The link to be designed pushes a gripper's fingertip. It runs from pin B, at the driven knee, to pin C, at the fingertip's carrier, 61 mm away. Both pins are 5 mm and parallel. Measure X from B toward C, and Y along the pins from the middle plane.

- At B, a push link's eye, 18.4 mm wide with its bush flanges and 11 mm across, turns in the middle. Two cranks hold the pin, their inner faces at Y ±15.05. Your link turns on the pin.
- At C, your link holds the pin, and the carrier turns on it: 18.4 mm wide, 11 mm across.
- A 12.5 mm round strut slants through the link in the middle plane, at about 25° to the line B–C, crossing it near X 40. Beyond X 30 the middle must be open; before that, leave room on the strut's side.
- A second link holds another of the carrier's pins, 12 mm from C, on the side where the strut lies near B. Its cheeks, at Y ±9.25 to ±14.5, end in eyes 11 mm across. When the open finger curls, that pin swings back to X 55, 10.2 mm from the line B–C.

Worst push: 770 N. Coolant and swarf. 1,200 a year.

Two eyes in the middle and a strut through it leave only the sides, so the link is a pair of cheeks joined by a web. The cheeks stand 18.5 mm apart and are 5.25 mm thick, 29 mm over all. That leaves 0.55 mm to each crank for a bush flange.

The web lies between X 8.5 and 27.5, the one stretch free of eyes and strut. A 30° ramp thins it toward C, where the strut comes down.

On the strut's side the cheeks are waisted to 2.8 mm from the line B–C. That leaves 10.2 − 5.5 − 2.8 = 1.9 mm to the second link's eyes when the finger curls. Eye to eye, 1 mm remains.

The load is light for 7075-T6. At the waist, 8.3 mm high, 770 N gives 770 / (2 × 5.25 × 8.3) = 9 MPa, and the waist's 1.35 mm offset from the pins about doubles that; at pin C it is 18 MPa. Stiffness between the cheeks matters more, and the web gives it.

At B the holes are 6 mm, for pressed bushes. At C they are 5 mm, sunk 0.7 mm for the pin's head. The link is milled, with the holes bored in line in one set-up so the pins stay parallel.

The part in build123d (millimetres):

```python
"""Coupler, with pin B at the origin: X runs toward C, Z along the pins (the brief's Y), and +Y to the side where the strut lies near B."""

from math import asin, atan2, cos, degrees, radians, sin, sqrt
from build123d import *

EASY = 0.05
EDGE, FINE_EDGE = 0.4, 0.3  # broken edges and lead-ins
FLARE_L, FLARE_H = 2.2, 0.5  # the lead-in at a fork's mouth
BODY_Y = 14.5
COUPLER_L = 61
EYE = 5.5
EYE_BLEND = 2.2
PIN_D = 5
PIN_SINK_D = 7.7
PIN_SINK = 0.7
BUSH_D = 6
BUSH_FLANGE_T = 0.5
STEP = BUSH_FLANGE_T + EASY  # from one link to the next along a pin
CARRIER_Y = 8.7
CHEEK_Y = CARRIER_Y + STEP
COUPLER_BACK = 2.8
COUPLER_WEB, RAMP_FROM, RAMP_ANGLE, COUPLER_R = (8.5, 27.5), 14.3, 30, 2.1


def polar(length, angle):
    return Vector(length * cos(radians(angle)), length * sin(radians(angle)))


def heading(v):
    return degrees(atan2(v.Y, v.X))


DOWN = (Align.CENTER, Align.CENTER, Align.MAX)
PLAN = Plane(origin=(0, 0, 0), x_dir=(0, 0, 1), z_dir=(0, 1, 0))  # a link seen from its back


def rounded(corners):
    """A polygon of (x, y) or (x, y, corner radius)."""
    with BuildSketch(mode=Mode.PRIVATE) as sketch:
        Polygon(*[c[:2] for c in corners], align=None)
        for x, y, radius in (c for c in corners if len(c) == 3):
            fillet(sketch.vertices().sort_by_distance((x, y, 0))[0], radius)
    return sketch.sketch


def both_sides(half):
    """The corners of a right half, followed by those of the left."""
    return [*half, *[(-c[0], *c[1:]) for c in reversed(half) if c[0]]]


def belt(wheels):
    """The outline drawn anticlockwise round circles (x, y, radius); a negative radius is a hollow corner."""
    spans = []
    for (x0, y0, r0), (x1, y1, r1) in zip(wheels, wheels[1:] + wheels[:1]):
        line = Vector(x1 - x0, y1 - y0)
        way = heading(line) + degrees(asin(max(-1, min(1, round((r0 - r1) / line.length, 12)))))
        spans.append((Vector(x0, y0) + polar(r0, way - 90), Vector(x1, y1) + polar(r1, way - 90), way))
    with BuildSketch(mode=Mode.PRIVATE) as sketch:
        with BuildLine():
            for (start, end, way), (after, _, _) in zip(spans, spans[1:] + spans[:1]):
                if (end - start).length > 1e-6:
                    Line(start, end)
                TangentArc(end, after, tangent=polar(1, way))
        make_face()
    return sketch.sketch


def bar_outline(length, r0, r1, back):
    """A link with an eye at each end: flush with the eyes on -Y, waisted on +Y."""
    inset = [sqrt((r + EYE_BLEND) ** 2 - (back + EYE_BLEND) ** 2) for r in (r0, r1)]
    return belt([(0, 0, r0), (length, 0, r1), (length - inset[1], back + EYE_BLEND, -EYE_BLEND), (inset[0], back + EYE_BLEND, -EYE_BLEND)])


def rims(part, axis=Axis.Z):
    """The edges of the two faces that lie outermost along an axis."""
    levels = part.faces().filter_by(axis).group_by(axis)
    return [edge for face in levels[0] + levels[-1] for edge in face.outer_wire().edges()]


def bore(d, depth, lead_in=0):
    Cylinder(d / 2, depth, align=DOWN, mode=Mode.SUBTRACT)
    if lead_in:
        Cone(d / 2, d / 2 + lead_in, lead_in, align=DOWN, mode=Mode.SUBTRACT)


def both_faces(x, y, half):
    """The two mouths of a hole through a link."""
    return Locations(Location((x, y, half)), Location((x, y, -half), (180, 0, 0)))


def pin_hole(depth, sink=PIN_SINK):
    bore(PIN_D, depth)
    bore(PIN_SINK_D, sink)
    with Locations((0, 0, -sink)):
        bore(PIN_D, sink, FINE_EDGE)


def fork(half, floor, mouth, radius):
    """The gap between two cheeks, flared at its mouth; it is drawn along the sketch's Y, which PLAN lays along the link's X."""
    flare = FLARE_L if mouth > floor else -FLARE_L
    corners = [(half, floor, radius), (half, mouth - flare), (half + 2 * FLARE_H, mouth + flare)]
    return rounded(both_sides(sorted(corners, key=lambda c: c[1])))


with BuildPart() as coupler:
    extrude(bar_outline(COUPLER_L, EYE, EYE, COUPLER_BACK), BODY_Y, both=True)
    chamfer(rims(coupler), EDGE)
    for floor, mouth in zip(COUPLER_WEB, (-EYE, COUPLER_L + EYE)):
        extrude(PLAN * fork(CHEEK_Y, floor, mouth, COUPLER_R), 2 * EYE, both=True, mode=Mode.SUBTRACT)
    with Locations(Location((RAMP_FROM, COUPLER_BACK, 0), (0, 0, -RAMP_ANGLE))):  # the web clears the strut
        Box(40, 10, 2 * CHEEK_Y, align=(Align.CENTER, Align.MIN, Align.CENTER), mode=Mode.SUBTRACT)
    with both_faces(0, 0, BODY_Y):
        bore(BUSH_D, BODY_Y, EDGE)
    with both_faces(COUPLER_L, 0, BODY_Y):
        pin_hole(BODY_Y)

result = coupler.part
```
